A steel plate carrying a tool returns at 0.5 m/s and has to land softly. The moving mass is 0.82 kg, and air goes on pulling with 211 N during the landing and afterwards, at rest.

This part is the cushion. It sits on the flat steel head of a stop screw, a hexagon 9 mm across flats with a tapered dimple in its middle, 4 mm wide at the face and 0.5 mm deep. Taking the head's face as datum, the plate should first touch at 3.5 mm. The plate is flat and reaches 5 mm below the screw's axis. A machine plate lies 5.5 mm below the screw's axis. The cushion must not come off when the screw is turned or the plate lifts away. Temperature is 0 to 60 °C, with some grease about. We need 9,000 a year.

The landing brings 0.5 x 0.82 x 0.5² = 0.10 J into 3.5 mm of height. Hard acetal, at a modulus of 2,800 MPa, would answer with about 3 kN. Polyurethane of 90 Shore A, near 50 MPa, gives 814 N/mm and a peak of 211 + √(211² + 2 x 814 x 102) = 670 N. It yields 0.8 mm, or 24 percent. That needs a test at 60 °C.

The pad is as wide as the head can carry: 8.6 mm on 9 mm flats. One degree of draft and a 0.3 mm edge radius leave a striking face of about 7.9 mm, which holds 211 / 48.8 = 4.3 MPa at rest.

It is injection moulded straight onto the primed screw head, so the bond holds it and nothing has to be fitted. A key fills the dimple and centres the pad. Without undercuts, it leaves a simple mould.

The part in CadQuery (millimetres):

```python
"""Stopper tip. The cap stands on z = 0, the key points down."""

import math
import cadquery as cq

EDGE = 0.3  # radius round the striking face
TIP_CAP_D, TIP_CAP_L, TIP_DRAFT = 8.6, 3.5, 1  # polyurethane of 90 Shore A, moulded onto the primed head, which carries its whole face
TIP_KEY_D, TIP_KEY_L = 4, 0.5  # a dimple in the head keys it

TIP_TOP_R = TIP_CAP_D / 2 - TIP_CAP_L * math.tan(math.radians(TIP_DRAFT))

cap = (
    cq.Workplane("XZ")
    .polyline([(0, 0), (TIP_CAP_D / 2, 0), (TIP_TOP_R, TIP_CAP_L), (0, TIP_CAP_L)])
    .close()
    .revolve(360, (0, 0), (0, 1))
    .faces(">Z")
    .edges()
    .fillet(EDGE)
)
key = (
    cq.Workplane("XZ")
    .polyline([(0, 0), (TIP_KEY_D / 2, 0), (TIP_KEY_D / 2 - TIP_KEY_L, -TIP_KEY_L), (0, -TIP_KEY_L)])
    .close()
    .revolve(360, (0, 0), (0, 1))
)

result = cap.union(key)
```
